An underwater vehicle's dry hull is crossed by a vertical tunnel. Leads pass it on either side in one of these parts, which also holds out a connector plug that mates blind as the hull is closed.

- Base: a flat plastic ring with a 24 mm hole for the leads, and two pilot holes for 2.9 mm tapping screws, 19 mm either side of its centre, on a line that slopes at 45° up toward the tunnel. The tunnel's wall stays 13 mm off the ring's face.
- The plug has a spigot 23.8 mm in diameter and 12 mm long. Its shoulder, 30 mm across, must stand 148 mm from the ring's face, in line with the hole.
- Up to six leads, the thickest 5 mm.
- From the hole's axis it is 18 mm to the tunnel and 16.6 mm to the hull.
- It takes the plug's push when mating.
- Dry air; 40 a year.

Room is tight on both sides, so the trunk is a plain round tube, 30 mm outside. That leaves 3 mm to the tunnel and 1.6 mm to the hull. The bore is 24 mm all the way: it continues the ring's hole, takes six leads side by side and receives the plug's spigot with 0.2 mm of play for glue. The remaining 3 mm wall matches the plug's 30 mm shoulder, which therefore pushes squarely on the tube's end.

Its length is 148 mm, straight from the plug's position. The foot is a 3 mm plate with two narrow ears, 9 mm wide, each with a 3.2 mm hole for its screw. The ears reach 23.5 mm from the axis, but flat on the ring and along the slope of its pilot holes, where they clear the tunnel by 10 mm and the hull by over 5 mm. The far mouth is lightly countersunk to lead the spigot in.

I sinter it from PA12. Foot and tube come out as one piece without a mould, and nylon can't short a chafed lead. Sintering holds such a bore only to about 0.3 mm either way, which can swallow the spigot's 0.2 mm of play, so the mouth is reamed to 24 mm, 13 mm deep.

Nothing in the round bore sets the plug's turn, and its contacts must meet the socket's. So it is glued in a jig that pins the tube by its two ear holes, and holds the plug in a socket turned as the hull's is. The foot also fits half a turn round, which would put the contacts on the wrong side, so a 2 mm notch in the tip of one ear marks the one that goes up. The notch stays in sight beyond the screw's head. In the jig a third pin fills it, and the tube goes on one way only; on the ring the fitter must look for it.

The model, in build123d:

```python
"""Cable trunk."""

from functools import cache
from typing import NamedTuple
from build123d import *

FRONT_X = 272
FRONT_WEB = 8
REAR_X = 1039
REAR_RECESS = 28
TRAY_L = 295
SUPPORT_T = 8
TRUNK_D = 30
TRUNK_BORE = 24
TRUNK_EAR = 19
TRUNK_FOOT = 3
EAR_W = 9
EAR_NOTCH = 2  # marks the ear that goes up
DRAWER_L = 29


def facing(at, way, x_way=None):
    """A place at a point, with its z along way."""
    return Plane(at, x_dir=x_way, z_dir=way).location


def on_face(points, z, up=1):
    return [facing((x, y, z), (0, 0, up), (1, 0, 0)) for x, y in points]


SIDES = (-1, 1)


class Holes(NamedTuple):
    """A pattern of like holes; each place's z points out of the work."""
    places: list
    d: float
    depth: float
    through: bool = True
    thread: float = 0  # tapped length
    pitch: float = 0
    sink: float = 0  # diameter of a 90 degree countersink
    fit: bool = False  # reamed or bored, H7
    flat: bool = False  # flat floor


UP = (Align.CENTER, Align.CENTER, Align.MIN)


def drill(*patterns):
    for holes in patterns:
        r, over = holes.d / 2, 0.2
        mouth = [(holes.sink / 2, over), (holes.sink / 2, 0), (r, r - holes.sink / 2)] if holes.sink else [(r, over)]
        if holes.thread and not holes.through:
            floor = [(r, -holes.thread), (r - holes.pitch / 2, -holes.thread), (r - holes.pitch / 2, -holes.depth)]
        else:
            floor = [(r, -holes.depth)]
        cutter = Solid.revolve(Face(Plane.XZ * Wire.make_polygon([(0, over), *mouth, *floor, (0, -holes.depth)])), 360, Axis.Z)
        with Locations(*holes.places):
            add(cutter, rotation=(0, 0, 37), mode=Mode.SUBTRACT)


TRUNK_EARS = [(way * TRUNK_EAR, 0) for way in SIDES]
RING_XS = FRONT_X + FRONT_WEB + TRAY_L + SUPPORT_T, REAR_X + REAR_RECESS - TRAY_L - SUPPORT_T  # their faces toward the tunnel
TRUNK_L = RING_XS[1] - RING_XS[0] - DRAWER_L - 4


def eared(length):
    """A solid round on a foot with two ears; it is bored afterwards."""
    with BuildSketch() as foot:
        SlotCenterToCenter(2 * TRUNK_EAR, EAR_W)
    extrude(foot.sketch, TRUNK_FOOT)
    Cylinder(TRUNK_D / 2, length, align=UP)
    drill(Holes(on_face(TRUNK_EARS, TRUNK_FOOT), 3.2, TRUNK_FOOT))


@cache
def make_cable_trunk():
    """Carries leads past the tunnel, and holds their plug out to meet its socket. z = 0 is the ring's face."""
    with BuildPart() as trunk:
        eared(TRUNK_L)
        drill(Holes(on_face([(0, 0)], TRUNK_L), TRUNK_BORE, TRUNK_L, sink=TRUNK_BORE + 1))  # after sintering, the mouth is reamed to this bore, 13 deep
        drill(Holes(on_face([(TRUNK_EAR + EAR_W / 2, 0)], TRUNK_FOOT), EAR_NOTCH, TRUNK_FOOT))
    return trunk.part


result = make_cable_trunk()
```
